A part is needed between a welded pedestal and the large bearing of a turntable.

- Below: a steel top plate, 15.9 mm thick, with a Ø140 hole for cables. It is not flat after welding, but may be faced up to 1.5 mm deep round the hole.
- Above: the bearing's fixed inner ring, bore Ø160, which must be centred.
- The bearing's outer ring turns. It starts at Ø228 and must clear the plate's top face by at least 3 mm.
- Twelve M10 bolts on Ø184, evenly spaced, pass from below through plate, part and inner ring.
- The Ø140 cable way stays open.
- Load: 2.7 kN downward and a tilting moment of 2 kN m, from the arm and turntable above.
- Indoors, with some paint mist and grease.
- Quantity: 150 a year.

The bearing needs a flat, round seat that a welded plate can't offer. A turned ring gives seat and centring spigot in one piece, and only a shallow bed has to be milled in the plate. It is turned from thick S235 tube, drilled in a jig and blackened.

The ring is Ø215 outside, so it carries the inner ring but ends short of the turning outer ring at Ø228. It is 5 mm thick there: 1 mm sinks into the plate's bed, which centres it, and 4 mm lifts the bearing clear. A spigot of Ø159.97 stands 6 mm above the seat, with a 1 mm chamfer to lead the bearing on. The bore is Ø140, flush with the cable hole.

Twelve Ø11 holes pass the bolts. The tilting moment presses the seat with 2,000,000 / 676,000 mm³ ≈ 3 MPa, so mild steel is ample.

The part in build123d (millimetres):

```python
"""Bearing seat."""

import math
from typing import NamedTuple
from build123d import *

FIT = 0.03
PITCH = {3: 0.5, 4: 0.7, 5: 0.8, 6: 1, 8: 1.25, 10: 1.5, 12: 1.75}
TAP_DRILL = {3: 2.5, 4: 3.3, 5: 4.2, 6: 5, 8: 6.8, 10: 8.5, 12: 10.2}
CLEAR = {3: 3.4, 4: 4.5, 5: 5.5, 6: 6.6, 8: 9, 10: 11, 12: 13.5}
BEARING_ID = 160
BEARING_PCI = 184
SEAT_H, SEAT_SUNK, SEAT_OD, POST_BORE = 4, 1, 215, 140
UP, DOWN = (Align.CENTER, Align.CENTER, Align.MIN), (Align.CENTER, Align.CENTER, Align.MAX)
FLOOR = Location()


class Holes(NamedTuple):
    """Like holes. Each place lies in the face that the hole starts from, z out of it."""

    places: list
    d: float
    depth: float
    kind: str = "plain"
    through: bool = False
    sink: float = 0
    sink_depth: float = 0
    fine: float = 0

    @property
    def pitch(self):
        return self.fine or PITCH[self.d]

    @property
    def tap_drill(self):
        return self.d - self.fine if self.fine else TAP_DRILL[self.d]

    @property
    def ream_drill(self):
        return round(self.d - (0.2 if self.d <= 13 else 0.5), 1)


def ring(pcd, count, start=0):
    return [(pcd / 2 * math.cos(a), pcd / 2 * math.sin(a)) for a in (math.radians(start + 360 * k / count) for k in range(count))]


def on(face, points):
    return [face * Pos(x, y) for x, y in points]


def passing(face, points, size, depth, sink=0, sink_depth=0):
    return Holes(on(face, points), CLEAR[size], depth, "plain", True, sink, sink_depth)


def level(z):
    return Pos(0, 0, z)


def cut_holes(*patterns):
    """Cuts hole patterns into the part that is being built."""
    for p in patterns:
        with Locations(*p.places):
            Cylinder(p.d / 2, p.depth, align=DOWN, mode=Mode.SUBTRACT)
            if p.kind == "tapped" and not p.through:
                Cylinder(p.tap_drill / 2, p.depth + 2 * p.pitch, align=DOWN, mode=Mode.SUBTRACT)
            if p.kind == "reamed":
                Cylinder(p.ream_drill / 2, p.depth + 0.6, align=DOWN, mode=Mode.SUBTRACT)
            if p.kind == "countersunk":
                Cone(0.01, p.sink / 2, p.sink / 2, align=DOWN, mode=Mode.SUBTRACT)
            elif p.sink:
                Cylinder(p.sink / 2, p.sink_depth, align=UP, mode=Mode.SUBTRACT)


def turned(profile, at=FLOOR):
    """The body of revolution of (r, z) corners; a third number rounds that corner."""
    with BuildPart() as body:
        with BuildSketch(Plane.XZ) as section:
            Polygon(*(p[:2] for p in profile), align=None)
            for r, z, radius in (p for p in profile if len(p) > 2):
                fillet(section.vertices().sort_by_distance((r, z))[0], radius)
        revolve(axis=Axis.Z)
    return body.part.moved(at)


SPIGOT = BEARING_ID / 2 - FIT / 2
SEAT_PROFILE = [(POST_BORE / 2, -SEAT_SUNK), (SEAT_OD / 2 - 0.3, -SEAT_SUNK), (SEAT_OD / 2, 0.3 - SEAT_SUNK), (SEAT_OD / 2, SEAT_H), (SPIGOT, SEAT_H), (SPIGOT, SEAT_H + 5), (SPIGOT - 1, SEAT_H + 6), (POST_BORE / 2, SEAT_H + 6)]
SEAT_HOLES = passing(level(SEAT_H), ring(BEARING_PCI, 12), 10, SEAT_H + SEAT_SUNK)

with BuildPart() as seat:
    add(turned(SEAT_PROFILE))
    cut_holes(SEAT_HOLES)

result = seat.part
```
